Each of six iris blades in a camera lens, 0.08 mm spring steel with 0.7 mm holes, needs a pivot pointing backwards and a driving pin pointing forwards, and one design should serve both, at 720,000 a year. Measured from the housing floor's front face, the blades' rear faces lie at 0 to 0.45 mm in steps of 0.09 mm; the floor is 1.2 mm thick with 1.0 mm pivot holes, and a drive ring with slots 1.0 mm wide lies from 1.0 to 1.5 mm. What stands out on the blade's other side has 0.45 mm of height and 1.5 mm of width; the pins run dry from -20 to 50 °C, under about 0.2 N plus the knock of each closing. Ahead of the ring the pins have room up to 2.65 mm, where the front cell begins, and behind the floor they have 0.9 mm, before the stop-down lever, with the lens at infinity.

At 720,000 a year and 1 mm across, the pin is cold headed from brass C260 wire. Brass is ductile enough to rivet and runs dry against the steel slots.

The body is 0.98 mm in diameter, for 0.02 mm of play, since play here shifts the small openings. A 0.7 mm tail passes through the blade, so the body's shoulder backs the thin sheet. The tail is riveted to a head 1.05 mm across and 0.35 mm high, which fits the room on either side.

Both jobs set the length of 1.45 mm. On the lowest blade, the driving pin reaches 0.08 + 1.45 = 1.53 mm, just through the drive ring. On the highest blade, the pivot still enters the floor by 1.45 - 0.45 = 1.0 mm. The other two ends stay clear: the highest driving pin reaches 0.45 + 1.53 = 1.98 mm, short of the front cell, and the lowest pivot stands out 1.45 - 1.2 = 0.25 mm behind the floor. A chamfer of about 0.1 mm on the free end helps the pins find their holes and slots.

The part in FreeCAD (millimetres):

```python
"""Blade pin, drawn as riveted. z = 0 is the shoulder that lies on the blade, and the free end points up, whichever way it points in the lens."""

import FreeCAD as App
import Part
from FreeCAD import Vector

FIT = 0.02
BLADE_T = 0.08
PIN_D, PIN_L, PIN_TAIL = 1, 1.45, 0.7
RIVET_H = 0.35

diameter = PIN_D - FIT
length = PIN_L
tail = PIN_TAIL
sheet = BLADE_T
head = RIVET_H
chamfer = diameter / 10

body = Part.makeCylinder(diameter / 2, length - chamfer)
tip = Part.makeCone(diameter / 2, diameter / 2 - chamfer, chamfer, Vector(0, 0, length - chamfer))
neck = Part.makeCylinder(tail / 2, sheet, Vector(0, 0, -sheet))
rivet = Part.makeCylinder(0.75 * tail, head, Vector(0, 0, -sheet - head))

pin = body.multiFuse([tip, neck, rivet]).removeSplitter()

result = pin
Part.show(result)
```
